A robot's forearm turns on a ring gear in a greased housing, and wires and hoses pass through its centre. This part keeps them apart from the grease and turns with the gear, at up to 72 rpm.

The datum is the gear's inner face; distances run rearward. The face has a recess of 56 mm diameter, 3.5 mm deep, whose mouth is widened to 60 mm for an O-ring of 1.5 mm cord. Eight M5 screws on a 68 mm circle pass through the gear here. The gear's rim leaves 91 mm.

A fixed lip seal for a 55 mm shaft sits at 69.5 to 77.5 mm, and the housing ends at 83.5 mm. A plastic liner of 50.08 mm is pushed in from the rear, with a 50.9 mm bead that must catch near the gear. Emulsion may reach the seal from outside. 2,000 a year.

Seal and liner leave little choice of wall: 55 mm outside and 50 mm inside make 2.5 mm. Steel C45 keeps that round and takes a hard surface.

A spigot of 55.98 mm, 3 mm long, centres the tube in the gear and carries the O-ring. Behind it, a flange 80 mm across and 3 mm thick fits inside the rim. Its eight 5.5 mm holes use the gear's own screws. The tube ends 85 mm from the datum, 1.5 mm outside the housing, so the liner can be pushed in from there.

At the gear end the bore opens to 52 mm over 5 mm, and the liner's bead snaps out behind that step.

The part is turned from tube and drilled. The spigot is ground; the seal's track is ground and hard-chromed, because emulsion and dirt would wear a groove in soft steel.

The seal can only be fitted over the tube's rear end. With a chamfer of just 0.4 mm, that end would still be 54.2 mm across, and the lip, which is a good millimetre tighter than its shaft before fitting, could catch there and tear. So the tube's last 4 mm taper from 55 to 52 mm, free of burrs; the taper begins 3.5 mm behind the seal.

The part in build123d (millimetres):

```python
"""J4 cable tube. z runs rearward from the spigot's front end; the datum, the gear's inner face, is at z = 3."""

import math
from functools import cache
from typing import NamedTuple
from build123d import *

COARSE = {3: 0.5, 4: 0.7, 5: 0.8, 6: 1, 8: 1.25, 10: 1.5, 12: 1.75, 16: 2}
CLEARANCE = {3: 3.4, 4: 4.5, 5: 5.5, 6: 6.6, 8: 9, 10: 11, 12: 13.5, 16: 18}
HEAD = {3: 5.5, 4: 7, 5: 8.5, 6: 10, 8: 13, 10: 16, 12: 18, 16: 24}  # ISO 4762
SOCKET = {3: 2.5, 4: 3, 5: 4, 6: 5, 8: 6, 10: 8, 12: 10, 16: 14}
LEAD_IN = 0.5
TAP_RUN_OUT = 3  # pitches of drilled hole under a thread
REAM_RUN_OUT = 0.6
FLANK, TIP_CLEARANCE, GROOVE_OVERRUN, END_RELIEF = 30, 0.25, 1.6, 0.006  # hypoid teeth
FLANK_LEAN = math.tan(math.radians(FLANK))
SLIP = 0.02  # clearance of a spigot or keyed seat, taken off the shaft
SHIM = 0.3  # nominal; the fitter chooses 0.1 to 0.5
GLAND_DEPTH = 1.2
GLAND_W = 2
GROOVE_W = 2.4
X, Y, Z = Vector(1, 0, 0), Vector(0, 1, 0), Vector(0, 0, 1)
CENTRE = ((0, 0),)


def facing(way, x=0, y=0, z=0):
    """A work plane that looks along one of the six main directions."""
    return Plane((x, y, z), Y if way.X else X, way)


def polar(r, angle):
    return r * math.cos(math.radians(angle)), r * math.sin(math.radians(angle))


def circle_of(d, count, start=0):
    return tuple(polar(d / 2, start + 360 * k / count) for k in range(count))


def outline(points, radius=0, plane=Plane.XY, inset=0):
    """A polygon with round corners on a plane; inset draws it that much smaller all round."""
    if sum(a[0] * b[1] - a[1] * b[0] for a, b in zip(points, (*points[1:], points[0]))) < 0:
        points = points[::-1]
    corners = [Vector(p) for p in points]
    normals = [Z.cross(b - a).normalized() for a, b in zip(corners, corners[1:] + corners[:1])]
    corners = [c + (m + n) * (inset / (1 + m.dot(n))) for c, m, n in zip(corners, normals[-1:] + normals, normals)]
    face = Face(Wire.make_polygon(corners))
    return plane * (face.fillet_2d(max(radius - inset, 1), face.vertices()) if radius else face)


def brick(x, y, z):
    return Solid.make_box(x[1] - x[0], y[1] - y[0], z[1] - z[0], Plane((x[0], y[0], z[0])))


def pitch_of(d):
    return COARSE[d]


class Cut(NamedTuple):
    """A machined feature, its mouth on the plane. Kinds: drill, tap, sink (flat bottom), bore, fit (H7), seat (H7 with a lead-in),
    deep (drilled flat, then finished H7 to a square shoulder), ream, groove (for an O-ring of bore d), slot (d wide, round about its two points), and pocket or face, whose points are an outline with corners of diameter d; round clears such an outline and leaves a spigot of diameter d."""
    kind: str
    plane: Plane
    d: float
    depth: float
    points: tuple = CENTRE

    @property
    def mouths(self):
        return [self.plane.from_local_coords(p) for p in self.points]

    def within(self, place):
        """The same feature, seen from a piece that stands at that place."""
        return self._replace(plane=Plane(place.inverse() * self.plane.location))


def tap_drill(d):
    return round(d - pitch_of(d), 1)


def ream_drill(d):
    return round(d - (0.2 if d < 13 else 0.5), 1)


def machine(cuts):
    """Takes the machined features off the part that is being built."""
    for cut in cuts:
        r, depth = cut.d / 2, cut.depth
        if cut.kind == "round":
            extrude(cut.plane * Face(outline(cut.points).outer_wire(), [Wire.make_circle(r)]), depth, -cut.plane.z_dir, mode=Mode.SUBTRACT)
            continue
        if cut.kind == "slot":
            with BuildSketch(cut.plane) as slot:
                SlotCenterPoint((Vector(cut.points[0]) + Vector(cut.points[1])) / 2, cut.points[1], cut.d)
            extrude(slot.sketch, depth, -cut.plane.z_dir, mode=Mode.SUBTRACT)
            continue
        if cut.kind in ("pocket", "face"):
            air = 1 if cut.kind == "face" else 0
            extrude(outline(cut.points, r, cut.plane.offset(air)), depth + air, -cut.plane.z_dir, mode=Mode.SUBTRACT)
            continue
        wall = [(r + LEAD_IN, 0), (r, -LEAD_IN), (r, -depth)] if cut.kind == "seat" else [(r, 0), (r, -depth)]
        if cut.kind in ("tap", "ream"):
            core, deeper = (tap_drill(cut.d), TAP_RUN_OUT * pitch_of(cut.d)) if cut.kind == "tap" else (ream_drill(cut.d), REAM_RUN_OUT)
            wall += [(core / 2, -depth), (core / 2, -depth - deeper)]
        side = r + GROOVE_W if cut.kind == "groove" else 0
        tool = Solid.revolve(outline([(side, 0), *wall, (side, wall[-1][1])], plane=Plane.XZ), 360, Axis.Z)
        with Locations(cut.plane), Locations(*cut.points):
            add(tool, clean=False, mode=Mode.SUBTRACT)


class Bolting(NamedTuple):
    """A set of socket screws: the plane their heads bear on, their places, size and length, and the thickness they clamp."""
    plane: Plane
    points: tuple
    m: float
    length: float
    grip: float
    button: bool = False  # ISO 7380 heads

    def through(self, start=0, end=None):
        return Cut("drill", self.plane.offset(-start), CLEARANCE[self.m], (end or self.grip) - start, self.points)

    def sunk(self, depth, washer=0):
        return Cut("sink", self.plane.offset(depth), HEAD[self.m] + 1, depth + washer, self.points)

    def tapped(self, depth=None):
        return Cut("tap", self.plane.offset(-self.grip), self.m, depth or self.length - self.grip + 2 * pitch_of(self.m), self.points)

    def within(self, place):
        """The same screws, seen from a piece that stands at that place."""
        return self._replace(plane=Plane(place.inverse() * self.plane.location))

    def places(self, frame):
        return [frame * self.plane.location * Pos(*p) for p in self.points]

    def screws(self, *frames):
        return [place * (make_button_screw if self.button else make_screw)(self.m, self.length) for frame in frames for place in self.places(frame)]


class Turned(NamedTuple):
    """A round piece along z from 0: (diameter, length) of each step, outside and inside."""
    outside: tuple
    inside: tuple = ()
    edge: float = 0.4

    @property
    def length(self):
        return sum(length for _, length in self.outside)

    def span(self, step):
        start = sum(length for _, length in self.outside[:step])
        return start, start + self.outside[step][1]

    def line(self, inner=False):
        """(radius, z) along the outside or the bore, every outer corner chamfered."""
        steps, way, z, points = self.inside if inner else self.outside, -1 if inner else 1, 0, []
        for k, (d, length) in enumerate(steps):
            low, high = (self.edge if not 0 <= n < len(steps) else max(min(self.edge, way * (d - steps[n][0]) / 4), 0) for n in (k - 1, k + 1))
            points += [(d / 2 - way * low, z), (d / 2, z + low), (d / 2, z + length - high), (d / 2 - way * high, z + length)]
            z += length
        return list(dict.fromkeys(points)) or [(0, 0), (0, self.length)]

    def section(self):
        return outline(self.line() + self.line(True)[::-1], plane=Plane.XZ)


class Hypoid(NamedTuple):
    """A high-ratio hypoid set. The ring's teeth face +z; the pinion lies above them, comes from -x and is offset along y.
    Both flanks of the ring are generated from the pinion's, so that ratio and play stay the same through a pitch. The pinion's crown keeps the contact at half height,
    the ring's teeth are relieved toward both rims, and their roots are round. The pinion is cylindrical instead of tapered"""
    teeth: int
    starts: int
    inner_d: float
    outer_d: float
    offset: float
    pinion_r: float
    addendum: float
    face: float  # length of the pinion's teeth
    play: float
    crown: float  # how far the pinion's flanks fall away toward tip and foot
    neck_r: float = 2  # fillet at the foot of the pinion's neck

    @property
    def ratio(self):
        return self.teeth / self.starts

    @property
    def reach(self):
        """From the ring's axis to the middle of the mesh, along the pinion."""
        return math.sqrt(((self.inner_d + self.outer_d) / 4) ** 2 - self.offset ** 2)

    @property
    def slope(self):
        """The pinion's lead angle; negative for a left hand."""
        return math.atan(-self.offset / (self.ratio * self.pinion_r - self.reach))

    @property
    def lead(self):
        return round(2 * math.pi * self.pinion_r * math.tan(self.slope), 2)

    @property
    def tip_d(self):
        return 2 * (self.pinion_r + self.addendum)

    @property
    def root_d(self):
        return 2 * (self.pinion_r - self.addendum - TIP_CLEARANCE)

    @property
    def lean(self):
        """Tangent of the pinion's flank angle in a section along its axis, at half height."""
        return FLANK_LEAN / math.cos(self.slope)

    def space(self, height):
        """Width of the pinion's tooth space at a height over its pitch cylinder."""
        return abs(self.lead) / self.starts / 2 + 2 * height * self.lean + 2 * self.crown * (height / self.addendum) ** 2

    def runs(self, overrun, count):
        """Even stations along the pinion, from inside the ring's face to outside it."""
        near, far = (math.sqrt(r * r - self.offset ** 2) for r in (self.inner_d / 2 - overrun, self.outer_d / 2 + overrun))
        return [near + (far - near) * k / (count - 1) for k in range(count)]

    def on_ring(self, point, run):
        """Where a point lies on the ring while a tooth of the pinion stands at that station."""
        return point.rotate(Axis.Z, 360 * (run - self.reach) / (self.lead * self.ratio))

    def generated(self, run, side):
        """A point of the ring's flank at half height. The pinion rolls on the ring like a rack:
        they touch where its normal passes through the rolling line and leans as the ring's flank does."""
        screw, r, turn = self.lead / (2 * math.pi), self.pinion_r, 0
        for _ in range(40):
            touch = Vector(-run, self.offset + r * math.sin(turn))
            across = -(touch.Y + screw * self.ratio) / run
            upward = FLANK_LEAN * math.hypot(1, across)
            lean = math.sqrt(across ** 2 + upward ** 2 - (screw / r) ** 2)
            turn = side * (math.atan2(across, upward) + math.atan2(screw / r, lean))
            r = self.pinion_r + (lean - self.lean) * self.addendum ** 2 / (2 * self.crown)
        tooth = abs(self.lead) / self.starts - self.space(r - self.pinion_r) + self.play
        relief = END_RELIEF * ((4 * touch.length - self.inner_d - self.outer_d) / (self.outer_d - self.inner_d)) ** 4
        outward = Vector(side, side * across).normalized() * (relief - FLANK_LEAN * (self.pinion_r - r * math.cos(turn)))
        return self.on_ring(touch + outward, run + screw * turn + side * tooth / 2)

    def stations(self):
        """Nine planes across one tooth space of the ring, each with the places of its two flanks at half height."""
        flanks = [Edge.make_spline([self.generated(run, side) for run in self.runs(GROOVE_OVERRUN + 1.2, 17)]) for side in (1, -1)]
        found = []
        for run in self.runs(GROOVE_OVERRUN, 9):
            behind, middle, ahead = (self.on_ring(Vector(-at, self.offset), at) for at in (run - 0.1, run, run + 0.1))
            plane = Plane(middle, Z.cross(ahead - behind), ahead - behind)
            found.append((plane, *sorted(plane.to_local_coords(flank.intersect(plane).vertex().center()).X for flank in flanks)))
        return found

    def cut_ring(self, top):
        sections, foot, brim = [], -self.addendum, self.addendum + 0.1
        for plane, left, right in self.stations():
            a, b, c, d = ((at + side * height * FLANK_LEAN, height) for at, side, height in ((left, -1, foot), (left, -1, brim), (right, 1, brim), (right, 1, foot)))
            root = Edge.make_tangent_arc(a, Vector(a) - Vector(b), d)
            sections.append(Pos(Z=top - self.addendum) * (plane * Wire([*Wire.make_polygon((a, b, c, d), close=False).edges(), root])))
        groove = Solid.make_loft(sections)
        with PolarLocations(0, self.teeth):
            add(groove, mode=Mode.SUBTRACT)

    def add_pinion(self, start):
        """The pinion's teeth from z = start; in the middle of their length one tooth points along +x."""
        root, tip, edges = self.root_d / 2, self.tip_d / 2, []
        half = lambda r: 180 / self.starts - 180 * self.space(r - self.pinion_r) / abs(self.lead)
        radii = [root + (tip - root) * k / 8 for k in range(9)]
        for a in range(0, 360, 360 // self.starts):
            edges += [Edge.make_spline([Vector(polar(r, a + side * half(r))) for r in radii]) for side in (-1, 1)]
            edges.append(Edge.make_three_point_arc(*(polar(tip, a + side * half(tip)) for side in (-1, 0, 1))))
            edges.append(Edge.make_three_point_arc(*(polar(root, a + b) for b in (half(root), 180 / self.starts, 360 / self.starts - half(root)))))
        count = math.ceil(2 * self.face / abs(self.lead))
        rise = self.face / count
        twist = 360 * rise / self.lead
        slab = Solid.extrude_linear_with_rotation(Face(Wire(edges)), (0, 0, 0), Z * rise, twist)
        add([Pos(Z=start + k * rise) * Rot(Z=(k - count / 2) * twist) * slab for k in range(count)], clean=False)

    def pinion_place(self, top, length):
        """Where a pinion shaft of that length stands, in the frame of a ring whose tooth tips are at top."""
        return Plane((-self.reach + self.face / 2 - length, self.offset, top - self.addendum + self.pinion_r), -Z, X).location


def hex_socket(z, across, depth):
    extrude(outline(circle_of(across / math.cos(math.pi / 6), 6), plane=Plane.XY.offset(z)), depth, -Z, mode=Mode.SUBTRACT)


@cache
def make_screw(m, length):
    with BuildPart() as screw:
        revolve(Pos(Z=-length) * Turned(((m, length), (HEAD[m], m)), edge=m / 20).section(), Axis.Z)
        hex_socket(m, SOCKET[m], 0.55 * m)
    return screw.part


@cache
def make_button_screw(m, length):
    rim, height = 0.95 * m, 0.55 * m
    with BuildPart() as screw:
        with BuildSketch(Plane.XZ):
            with BuildLine():
                side = Polyline((0.4 * m, height), (0, height), (0, -length), (m / 2, -length), (m / 2, 0), (rim, 0), (rim, 0.15 * height))
                RadiusArc(side @ 0, side @ 1, 1.2 * m)
            make_face()
        revolve(axis=Axis.Z)
        hex_socket(height, 0.625 * m, 0.6 * height)
    return screw.part


class Ring(NamedTuple):
    """Bore, outside diameter and width of a bearing, seal or washer."""
    bore: float
    od: float
    width: float

    def __str__(self):
        return f"{self.bore} x {self.od} x {self.width}"


J4_BEARING = Ring(56, 142, 15)
J4_NECK = (95, -0.5, 33)
J4_BEARING_X = 156
J4_SET = Hypoid(48, 2, 91, 111, 25, 6.5, 0.8, 14, 0.03, 0.02)
J4_TUBE_PILOT, J4_RING_FLOOR = (56, 3), 12
J4_RING = Turned(((J4_BEARING.bore - SLIP, 4 + SHIM), (J4_SET.outer_d, 13 + J4_SET.addendum - SHIM)),
                 ((50, J4_RING_FLOOR - 3.5), (J4_TUBE_PILOT[0], 3.5 - GLAND_DEPTH), (J4_TUBE_PILOT[0] + 2 * GLAND_W, GLAND_DEPTH), (J4_SET.inner_d, 5 + J4_SET.addendum)), 0.3)
J4_RING_BACK = J4_BEARING_X + J4_NECK[1] - SHIM
J4_RING_PLACE = Plane((J4_RING_BACK + J4_RING.span(0)[1], 0, 0), Z, -X).location
J4_TUBE = Turned(((J4_TUBE_PILOT[0] - SLIP, J4_TUBE_PILOT[1]), (80, 3), (55, 82)), ((52, 5), (50, 83)))  # its recess takes the lining's bead
J4_TUBE_TAPER = (52, 4)  # diameter at the rear end, and length; it leads the seal's lip onto the tube, so it must be free of burrs
J4_INNER_SCREWS = Bolting(Plane(J4_RING_PLACE).offset(J4_RING_FLOOR + 4), circle_of(68, 8, 22.5), 5, 55, 12 + J4_NECK[2] - J4_NECK[1])
J4_TUBE_CUTS = [Cut("drill", facing(-Z, z=J4_TUBE_PILOT[1]), CLEARANCE[5], J4_TUBE.outside[1][1], J4_INNER_SCREWS.points)]
shape = J4_TUBE
cuts = J4_TUBE_CUTS
teeth = None
key = None

with BuildPart() as piece:
    taper = [(shape.outside[-1][0] / 2, shape.length - J4_TUBE_TAPER[1]), (J4_TUBE_TAPER[0] / 2, shape.length)]  # instead of the last chamfer
    revolve(outline([*shape.line()[:-2], *taper, *shape.line(True)[::-1]], plane=Plane.XZ), Axis.Z)
    machine(cuts)
    if teeth:
        teeth.hob()
    if key:
        add(brick((0, key.hub), (-key.width / 2, key.width / 2), (0, shape.length)), mode=Mode.SUBTRACT)

result = piece.part
```
